The motor of a toy car drives its axle through one pair of gears at 5:1, and this is the small one. It goes by hand on a plain 2 mm shaft that stands 9.4 mm out of the motor's face; a 2.5 mm board covers the first part, and a side plate stands 1.3 mm beyond the shaft's end. The mating gear has 50 teeth, module 0.5, 20° pressure angle, 26.35 mm over the tips. It is 2 mm wide, centred 7.2 mm from the motor's face, and drifts 0.3 mm each way. The centres are 15.25 mm apart and may vary by 0.2 mm. Stall torque is 3.5 mN·m, running speed 2,900 rpm, without grease. 30,000 a year.

A ratio of 5 against 50 teeth leaves 10 teeth, few enough for weak roots. I shift the profile outwards by 0.2 module, which thickens each tooth at the pitch circle from 0.75 to 0.82 mm. The roots are cut 1.55 modules deep, so the gear's tips still clear them by 0.05 mm when the centres close to 15.05 mm.

Acetal runs dry and moulds teeth this small cleanly. The pinion is 5 mm long and ends flush with the shaft, so it still spans the gear at both ends of its drift.

It must hold on a plain shaft without splitting. Three ribs in the bore crush over a 1.5 mm land, 1.9 mm across, and grip with about 30 N. At 1 mm radius that is 30 mN·m, far above 3.5. Flutes between the ribs give the plastic room to flow; they leave 0.6 mm of wall under the teeth.

The model, in FreeCAD:

```python
"""Pinion. It is pushed on until it is flush with the end of the motor's shaft; z = 0 is its end nearer the motor, 4.4 mm from the motor's face."""

from math import acos, cos, pi, radians, sin, tan

import FreeCAD as App
import Part
from FreeCAD import Vector

PRESS_BORE, GUIDE_BORE, LEAD_IN, RAMP = 1.9, 2.05, 0.3, 0.2  # over the ribs
BORE_RIBS, FLUTE_D, FLUTE_R = 3, 1.6, 0.4  # the ribs flow into flutes between them, which spares the hub
PINION_GRIP = 1.5
MODULE, PRESSURE_ANGLE, THINNING = 0.5, 20, 0.04
PINION_TEETH, PINION_SHIFT, PINION_W = 10, 0.2, 5
PINION_DEDENDUM = 1.55


def polar(r, angle):
    return Vector(r * cos(angle), r * sin(angle), 0)


def section(points):
    """A half section (radius, z), to be revolved about z."""
    corners = [Vector(r, 0, z) for r, z in points]
    return Part.Face(Part.makePolygon(corners + corners[:1]))


def ribbed_bore(z0, z1, grip):
    """The room for a 2 mm shaft. Its land lies half-way between two lead-ins."""
    land_r, guide_r = PRESS_BORE / 2, GUIDE_BORE / 2
    land = (z0 + z1 - grip) / 2
    way_in = [(0, z0), (guide_r + LEAD_IN, z0), (guide_r, z0 + LEAD_IN), (guide_r, land - RAMP), (land_r, land)]
    beyond = [(r, z0 + z1 - z) for r, z in way_in[::-1]]
    bore = section(way_in + beyond).revolve(Vector(0, 0, 0), Vector(0, 0, 1), 360)
    # each flute's seam faces the axis, clear of the bore's wall
    flute = Part.makeCylinder(FLUTE_D / 2, z1 - z0, Vector(-FLUTE_R, 0, z0))
    flutes = [flute.rotated(Vector(0, 0, 0), Vector(0, 0, 1), 180 + 360 * k / BORE_RIBS) for k in range(BORE_RIBS)]
    return bore.multiFuse(flutes).removeSplitter()


def toothed(teeth, shift=0.0, addendum=1.0, dedendum=1.25):
    """The outline of an involute spur gear with round roots, one tooth on +x."""
    alpha, pitch_r = radians(PRESSURE_ANGLE), MODULE * teeth / 2
    base_r, tip_r, root_r = pitch_r * cos(alpha), pitch_r + MODULE * (addendum + shift), pitch_r - MODULE * (dedendum - shift)
    thickness = MODULE * (pi / 2 + 2 * shift * tan(alpha)) - THINNING
    start_r = max(base_r, root_r + MODULE / 3)

    def flank(r, middle, side):
        a = acos(min(base_r / r, 1))
        return polar(r, middle + side * (thickness / (2 * pitch_r) + tan(alpha) - alpha - tan(a) + a))

    radii = (start_r, (start_r + tip_r) / 2, tip_r)
    arcs = []
    for k in range(teeth):
        middle, following = 2 * pi * k / teeth, 2 * pi * (k + 1) / teeth
        arcs += [
            Part.Arc(*[flank(r, middle, -1) for r in radii]),
            Part.Arc(flank(tip_r, middle, -1), polar(tip_r, middle), flank(tip_r, middle, 1)),
            Part.Arc(*[flank(r, middle, 1) for r in radii[::-1]]),
            Part.Arc(flank(start_r, middle, 1), polar(root_r, (middle + following) / 2), flank(start_r, following, -1)),
        ]
    return Part.Face(Part.Wire([arc.toShape() for arc in arcs]))


pinion = toothed(PINION_TEETH, PINION_SHIFT, dedendum=PINION_DEDENDUM).extrude(Vector(0, 0, PINION_W))
pinion = pinion.cut(ribbed_bore(0, PINION_W, PINION_GRIP))

result = pinion
Part.show(result)
```
